This part is the swinging half of a robot's wrist. It tilts the hand ±90° between two forearm faces, each 24 mm from the centre plane; behind the axis the forearm begins at 40 mm. On the right, a bearing 50x62x6 sits on a fixed boss, from 17 to 23 mm off centre. On the left, a bearing 20x32x7 sits in the forearm from 24 to 31 mm. The reducer's driven ring, 60 mm across and 6.5 mm thick, lies from 4 to 10.5 mm left of centre with twelve M3 screws on a 54 mm circle; the reducer's other parts fill the room between ring and boss. The hand bolts on 41 mm ahead of the axis with four M4 screws, 10 mm to each side and 16 mm above and below. Two 3 mm cables must pass from the left pivot to the hand. Torque is 70 N·m at peak. Wet use; 30 a year.

Since the reducer fills the right side, the hub becomes a cup open to the right, with a stub on the left. It is milled from a 6061-T6 block in three set-ups.

The body is 46 mm wide, 1 mm clear of each forearm face, and its 35 mm radius passes the forearm with 5 mm to spare. A 60.04 mm bore centres the driven ring, and a 62 mm seat at its mouth takes the large bearing. The small bearing goes on a 20 mm stub. The bearings' middles are 47.5 mm apart, which steadies the hand against side loads.

The cup's floor is 12.5 mm thick under the ring. Cables enter through a 13 mm hole in the stub and run forward in a 7 mm hole within the floor. The twelve M3 threads start 15° off the hand's direction, so they straddle that hole with 2 mm of metal between.

The part in FreeCAD (millimetres):

```python
"""Wrist hub. The origin lies on the tilt axis in the centre plane; X points to the hand, Y up and Z to the right."""

import math
import FreeCAD as App
import Part
from FreeCAD import Vector

PITCH = {3: 0.5, 4: 0.7}
LEAD_IN = 0.5
SNUG = 0.01
BEARINGS = {"6710": (50, 62, 6)}
X, Z = Vector(1, 0, 0), Vector(0, 0, 1)


def ring_of(pitch_circle, count, start=0):
    """Points on a bolt circle."""
    return [polar(pitch_circle / 2, start + 360 * k / count) for k in range(count)]


def polar(r, degrees):
    return r * math.cos(math.radians(degrees)), r * math.sin(math.radians(degrees))


def grid(xs, ys):
    return [(x, y) for x in xs for y in ys]


fork_half = 24
wrist_output_screws = ring_of(54, 12, 15)
wrist_spline_z = (-10.5, -4)
wrist_cable_z = -17
wrist_half = 23
wrist_neck = 41
roll_hub_screws = grid((-10, 10), (-16, 16))


def drill(at, direction, d, depth):
    """A plain hole from the point at, along the direction into the material."""
    return [Part.makeCylinder(d / 2, depth, at, direction)]


def seat(at, direction, d, depth):
    """A bored or reamed hole with its lead-in."""
    lead_in = Part.makeCone(d / 2 + LEAD_IN, d / 2, LEAD_IN, at, direction)
    return drill(at, direction, d, depth) + [lead_in]


def tap(at, direction, size, depth):
    """A blind thread, with its core hole two pitches deeper."""
    core, end = size - PITCH[size], depth + 2 * PITCH[size]
    return drill(at, direction, size, depth) + drill(at, direction, core, end)


# Round body with flanks that run tangentially to the neck
r = 35
tangent = math.degrees(math.atan2(30, wrist_neck) + math.acos(r / math.hypot(wrist_neck, 30)))
upper = Vector(*polar(r, tangent), -wrist_half)
lower = Vector(*polar(r, -tangent), -wrist_half)
neck_lower = Vector(wrist_neck, -30, -wrist_half)
neck_upper = Vector(wrist_neck, 30, -wrist_half)
outline = Part.Wire([
    Part.Arc(upper, Vector(-r, 0, -wrist_half), lower).toShape(),
    Part.LineSegment(lower, neck_lower).toShape(),
    Part.LineSegment(neck_lower, neck_upper).toShape(),
    Part.LineSegment(neck_upper, upper).toShape(),
])
body = Part.Face(outline).extrude(Vector(0, 0, 2 * wrist_half))

# Trunnion
trunnion_r = (20 + SNUG) / 2
profile = [(0, -31), (trunnion_r - LEAD_IN, -31), (trunnion_r, -31 + LEAD_IN), (trunnion_r, -fork_half),
           (23 / 2, -fork_half), (23 / 2, -wrist_half), (0, -wrist_half), (0, -31)]
section = Part.Face(Part.makePolygon([Vector(x, 0, z) for x, z in profile]))
body = body.fuse(section.revolve(Vector(0, 0, 0), Z, 360)).removeSplitter()

holes = drill(Vector(0, 0, wrist_half), -Z, 60.04, wrist_half - wrist_spline_z[0])
holes += seat(Vector(0, 0, wrist_half), -Z, 62, BEARINGS["6710"][2])
holes += drill(Vector(0, 0, wrist_spline_z[0]), -Z, 46, 1)
for x, y in wrist_output_screws:
    holes += tap(Vector(x, y, wrist_spline_z[0]), -Z, 3, 7)
for z, y in roll_hub_screws:
    holes += tap(Vector(wrist_neck, y, z), -X, 4, 8)
# The harness comes in through the trunnion and runs forward under the reducer
holes += drill(Vector(0, 0, -31), Z, 13, 18)
holes += drill(Vector(wrist_neck, 0, wrist_cable_z), -X, 7, wrist_neck)

for hole in holes:
    body = body.cut(hole)

result = body.removeSplitter()
Part.show(result)
```
